Above each shoulder of the exoskeleton, four muscles hang in greased ball seats, close to the wearer's face. They need a lid that keeps hair, fingers and sleeves out and comes off for greasing.

It lies on a sloping steel flange. Measure in the plane of that flange, from the middle of the row of balls. The flange reaches 45 mm to each side and runs from 8 to 32 mm forward of the row. It has two M6 threads, 38 mm to each side and 22 mm forward. The balls are 18 mm in diameter, at 10.5 and 31.5 mm to each side, with their centres 24 mm below the plane. Behind them, hose barbs reach about 13 mm to the rear. The lid carries no load except a hand leaning on it. Left and right shoulders are mirror images, served by one part; 20 a year, for indoor use.

With no load to carry, the lid can be light: 2 mm aluminium 5052, laser-cut and left flat. It measures 104 by 60 mm.

From the screws it reaches back over the row of balls to 16 mm behind it, which covers the hose barbs with 3 mm to spare. At the front it overhangs the flange by 12 mm, above the tops of the muscles. Sideways it ends 1 mm beyond the flange on the outer side and 13 mm beyond it on the inner side.

Two 6.6 mm holes match the flange's threads, so two screws from above free it for greasing. The holes have no countersinks. The plate can therefore be turned over, which puts the longer overhang on the other side, and one part fits both shoulders. The corners have a 2 mm radius, because they sit near the face.

The plate alone closes the ball seats only from above: at the rear and at both sides, 15 mm stay open between it and the balls, enough for a finger or a strand of hair. A skirt of 1 mm rubber therefore closes these three sides. It is 40 mm deep to reach the bracket's foot, and is glued under the rear edge and, 46 mm from the middle, along both sides from there to the flange: one strip, 92 + 2 × 24 = 140 mm long. The rubber is cut 50 mm wide, so that 10 mm can be turned inward and glued flat under the plate, with a notch at each corner; its 1 mm edge alone would not hold.

Four slits from below, 10.5 and 31.5 mm to each side, let the hoses through. They are 35 mm long, because the hoses rise to 9 mm below the plate when the arm hangs. The rubber keeps out what strays in, but a finger that pushes can still bend it aside.

The skirt is a piece of its own, which the program doesn't draw. It goes on once the plate is turned for its shoulder, so the plate remains one part.

The part in CadQuery (millimetres):

```python
"""Shoulder cover, drawn upright: y runs sideways, outward on the left shoulder, and z to the rear.

The origin is over the middle of the row of balls, halfway through the sheet.
The rubber skirt is a separate strip, glued on once the plate is turned for its shoulder.
"""

import cadquery as cq

SHEET = 2  # muscle covers
CLEAR = {4: 4.5, 5: 5.5, 6: 6.6, 8: 9, 10: 11, 12: 13}
TOP_COVER, TOP_BOLTS = (-58, 46, -44, 16), ((-38, -22), (38, -22))

y0, y1, z0, z1 = TOP_COVER

holes = (
    cq.Workplane("YZ")
    .pushPoints(TOP_BOLTS)
    .circle(CLEAR[6] / 2)
    .extrude(SHEET, both=True)
)

result = (
    cq.Workplane("YZ")
    .center((y0 + y1) / 2, (z0 + z1) / 2)
    .rect(y1 - y0, z1 - z0)
    .extrude(SHEET / 2, both=True)
    .edges("|X")
    .fillet(2)
    .cut(holes)
)
```
